Three shafts in a robot's wrist and elbow drives, each 14 mm with a 5 mm key, need the same 24-tooth pulley for a 9 mm wide HTD 5M belt, which makes 1200 a year. Measured from the shaft's shoulder, the shaft is 20 mm long, the belt runs from 9.3 to 18.3 mm, and the room is 50 mm across and 22 mm long; on the wrist reducer's shaft its first millimetre is a recess only 32 mm across. It turns at up to 4500 rpm with peaks of 2.4 N m, the partner pulley may have no rims, so this one must keep the belt on, and at one joint the belt has to slide on sideways with both pulleys already in place.

The belt needs a rim on each side, yet must slide on from the end. So one rim, 42 mm across, is turned with the pulley, and the end face has two M3 threads for a separate disc that goes on after the belt.

Teeth are 10.5 mm long for the 9 mm belt, and 37.06 mm across their tips. The rim stands 2.5 mm above them, a little higher than the belt's back.

A 28 mm hub, 7 mm long, fills the space up to the shoulder and holds an M4 set screw against sliding. Torque goes through the key: 2.4 N m at 7 mm radius is 340 N, about 10 MPa on its side, which aluminium takes easily.

6061 keeps the inertia low at the fast end of the drive. It is turned and broached, and the grooves are milled. At 19 mm it stays within the shaft's length.

The model, in CadQuery:

```python
"""Small pulley."""

import math
import cadquery as cq

KEY = (5, 2.3)  # DIN 6885: width, depth in the hub
LEAD = 0.5
SHAFT = 14
BELT_PITCH = 5
BELT_LINE = 0.57
SMALL_TEETH, GROOVE, GROOVE_DEPTH, TOOTH_WIDTH = 24, 3.2, 2.2, 10.5
SMALL_D = round(SMALL_TEETH * BELT_PITCH / math.pi - 2 * BELT_LINE, 2)
SMALL_L = 19
HUB_D, HUB_L = 28, 7
GUIDE_D = 42
GUIDE_BOLTS = [(0, -12), (0, 12)]

floor = SMALL_L - TOOTH_WIDTH
hub_r, guide_r, small_r, bore_r = HUB_D / 2, GUIDE_D / 2, SMALL_D / 2, SHAFT / 2

# (radius, z) up the outside and back down the bore, with a lead-in on every proud corner
body = (
    cq.Workplane("XZ")
    .polyline([
        (hub_r - LEAD, 0), (hub_r, LEAD), (hub_r, HUB_L),
        (guide_r - LEAD, HUB_L), (guide_r, HUB_L + LEAD), (guide_r, floor - LEAD), (guide_r - LEAD, floor),
        (small_r, floor), (small_r, SMALL_L - LEAD), (small_r - LEAD, SMALL_L),
        (bore_r + LEAD, SMALL_L), (bore_r, SMALL_L - LEAD), (bore_r, LEAD), (bore_r + LEAD, 0),
    ])
    .close()
    .revolve(360, (0, 0, 0), (0, 1, 0))
)

pulley_grooves = (
    cq.Workplane("XY", origin=(0, 0, floor))
    .polarArray(SMALL_D / 2 - GROOVE_DEPTH + GROOVE, 0, 360, SMALL_TEETH)
    .slot2D(2 * GROOVE, GROOVE)
    .extrude(TOOTH_WIDTH)
)

width, depth = KEY
keyway = cq.Workplane("XY").box(bore_r + depth, width, SMALL_L, centered=(False, True, False))

# M4 set screw, through the hub wall into the bore
set_screw = cq.Workplane("XZ", origin=(0, hub_r + 2, 3.5)).circle(4 / 2).extrude(10)

# M3 flange screw: 7.5 deep, with the 2.5 pilot drill running on below
flange_screw = (
    cq.Workplane("XZ")
    .polyline([(0, -8.95), (1.25, -8.5), (1.25, -7.5), (1.5, -7.5), (1.5, 2), (0, 2)])
    .close()
    .revolve(360, (0, 0, 0), (0, 1, 0))
)

result = body.cut(pulley_grooves).cut(keyway).cut(set_screw)
for x, y in GUIDE_BOLTS:
    result = result.cut(flange_screw.translate((x, y, SMALL_L)))
```
